This tube is the pressure body of a grab's closing cylinder, with a 100 mm piston at 200 bar inside and 140 mm between the plates that it hangs between. Measured from its closed end, a welded cap enters 26 mm, a 30 mm port boss stands at 346 mm, and the mouth is at 403 mm, where a gland with a 116 mm flange is clamped by a screwed ring against 110 kN; piston and gland seals go in through that mouth. Eighty a year are needed.

I start from cold-drawn tube, 120 outside, which leaves 10 mm a side between the plates. The 10 mm wall sees 20 × 100/(2 × 10) = 100 MPa, about 113 where the port relief thins it to 9, and about 146 under the port boss, whose seat leaves 7.

The mouth carries an outside thread, M120 × 2 and 33 long. An inside thread would cut into the bore that the gland seals in. Over the thread's root the 110 kN gives about 37 MPa.

The rest protects the seals. A lead 1.5 deep and 5 long opens the mouth. At the port the bore widens to 102 with ramps, so the piston seal passes the hole uncut on assembly. The boss sits in a shallow 30.5 mm seat over a 10 mm oil hole.

Welding the boss pulls the tube out of round, so the mouth's half is bored and threaded, and the whole bore honed, only after that.

The model, in build123d:

```python
"""Barrel. Honed tube, threaded M120 x 2 at its mouth for the ring nut."""

from build123d import *

EDGE = 1                              # lead-in chamfer of bores, spigots and bushes
WELD_GAP = 0.5
BORE = 100
BARREL_D = 120
BARREL_BEVEL = (8, 5)                 # weld bevel, deep and long; the bead that fills it is not drawn
PORT_RELIEF_D, PORT_RELIEF_W, PORT_RELIEF_RAMP = 102, 12, 3     # lets the piston seal pass the port uncut
BARREL_AT = 92
BARREL_END = 495
BARREL_L = BARREL_END - BARREL_AT
BARREL_PITCH = 2
BARREL_LEAD = (1.5, 5)
OIL_D = 10
STUB_D = 30
STUB_SEAT_D = STUB_D + WELD_GAP
PORT_AT = 438
PORT_SEAT = 58


def outline(corners, plane=Plane.XY):
    """A sketch through corners (x, y), rounded where a radius follows."""
    with BuildSketch() as sketch:
        with BuildLine():
            Polyline(*[c[:2] for c in corners], close=True)
        make_face()
        for x, y, r in (c for c in corners if len(c) == 3):
            fillet(sketch.vertices().sort_by_distance((x, y, 0))[0], r)
    return plane * sketch.sketch


ON_BASE = (Align.CENTER, Align.CENTER, Align.MIN)


def turned(profile, mode=Mode.ADD):
    """Revolves corners (diameter, z) about Z."""
    revolve(outline([(d / 2, z) for d, z in profile], Plane.XZ), Axis.Z, mode=mode)


def ramp(d, z, way, size):
    """Bevels the edge (d, z) of a shaft; size is deep and long, and way is the side where the shaft lies."""
    deep, long = size
    turned([(d - 2 * deep, z), (d, z), (d, z + way * long)], Mode.SUBTRACT)


def drilling(at, way, *steps):
    """A stepped hole that enters at a point: each step is a diameter and its depth."""
    with Locations(Plane(at, z_dir=way)):
        for d, depth in steps:
            Cylinder(d / 2, depth, align=ON_BASE, mode=Mode.SUBTRACT)


def rims(piece, *places):
    """The round edges at these (diameter, z)."""
    return [e for e in piece.edges().filter_by(GeomType.CIRCLE)
            if any(abs(2 * e.radius - d) < 0.01 and abs(e.arc_center.Z - z) < 0.01 for d, z in places)]


wide, long = BARREL_LEAD
start, end = (PORT_AT - BARREL_AT + side * PORT_RELIEF_W / 2 for side in (-1, 1))
with BuildPart() as barrel:
    turned([(BORE, 0), (BARREL_D, 0), (BARREL_D, BARREL_L), (BORE + 2 * wide, BARREL_L), (BORE, BARREL_L - long)])
    turned([(BORE, start - PORT_RELIEF_RAMP), (PORT_RELIEF_D, start), (PORT_RELIEF_D, end), (BORE, end + PORT_RELIEF_RAMP)], Mode.SUBTRACT)
    ramp(BARREL_D, 0, 1, BARREL_BEVEL)
    chamfer(rims(barrel, (BORE, 0)), EDGE)
    chamfer(rims(barrel, (BARREL_D, BARREL_L)), BARREL_PITCH)
    drilling((PORT_SEAT, 0, PORT_AT - BARREL_AT), (1, 0, 0), (STUB_SEAT_D, STUB_D))
    drilling((PORT_SEAT, 0, PORT_AT - BARREL_AT), (-1, 0, 0), (OIL_D, PORT_SEAT))

result = barrel.part
```
